Clamp the outer ring of a 15 x 35 x 11 ball bearing in an aluminium shield whose seat loosens when hot. Take the bearing's rear face as zero. The shield surrounds the place with a 47.2 mm bore, whose floor lies 0.25 mm ahead of zero and whose end is 3 mm behind it; winding insulation begins at 4.5 mm. Three M2 screws come from the front on a 42 mm circle and end at 3 mm. They are removed now and then for a seal change, and must find their threads again blind, so a 2 mm dowel stands on the same circle, 60° from one screw. The shaft pushes rearward with 68 N. Its 19 mm collar and the bearing's inner ring, 21.4 mm across, turn inside. Production is 30,000 motors a year, with one clamp in each.

A flat ring does all of this, so it is blanked and pierced from DC01 sheet, then drilled, tapped and zinc-plated. Steel suits the threads, which are opened and closed in service.

At 3 mm thick it gives M2 seven turns of thread and ends level with the screws' tips, 1.5 mm short of the insulation. The 68 N comes to 23 N a screw, so tightening governs, not the load.

The outside is 47 mm, with 0.1 mm of play all round in the shield's bore. The 30 mm hole lets the ring press on a band of the bearing's outer ring, up to 1.9 mm wide inside its chamfer of at least 0.6 mm, and keeps well clear of everything that turns.

A 2.2 mm hole slides over the dowel. With the screws out, bore and dowel keep the three threads in line.

The model, in FreeCAD:

```python
"""Bearing retainer."""

import FreeCAD as App
import Part
from FreeCAD import Vector
from math import cos, radians, sin

CLOSE_M2 = 2.2
RETAINER_D = 47
RETAINER_BORE = 30
RETAINER_T = 3
RETAINER_PCD = 42
RETAINER_SCREWS = 3
RETAINER_DOWEL_ANGLE = 60


def turned(point, angle):
    x, y = point
    return x * cos(radians(angle)) - y * sin(radians(angle)), x * sin(radians(angle)) + y * cos(radians(angle))


def pattern(point, count):
    """The point, repeated evenly round the axis."""
    return [turned(point, 360 * k / count) for k in range(count)]


RETAINER_HOLES = pattern((RETAINER_PCD / 2, 0), RETAINER_SCREWS)
RETAINER_DOWEL_AT = turned((RETAINER_PCD / 2, 0), RETAINER_DOWEL_ANGLE)

retainer = Part.makeCylinder(RETAINER_D / 2, RETAINER_T)
retainer = retainer.cut(Part.makeCylinder(RETAINER_BORE / 2, RETAINER_T + 2, Vector(0, 0, -1)))
for x, y in RETAINER_HOLES:
    retainer = retainer.cut(Part.makeCylinder(2 / 2, RETAINER_T + 2, Vector(x, y, -1)))  # M2
x, y = RETAINER_DOWEL_AT
retainer = retainer.cut(Part.makeCylinder(CLOSE_M2 / 2, RETAINER_T + 2, Vector(x, y, -1)))

result = retainer
Part.show(result)
```
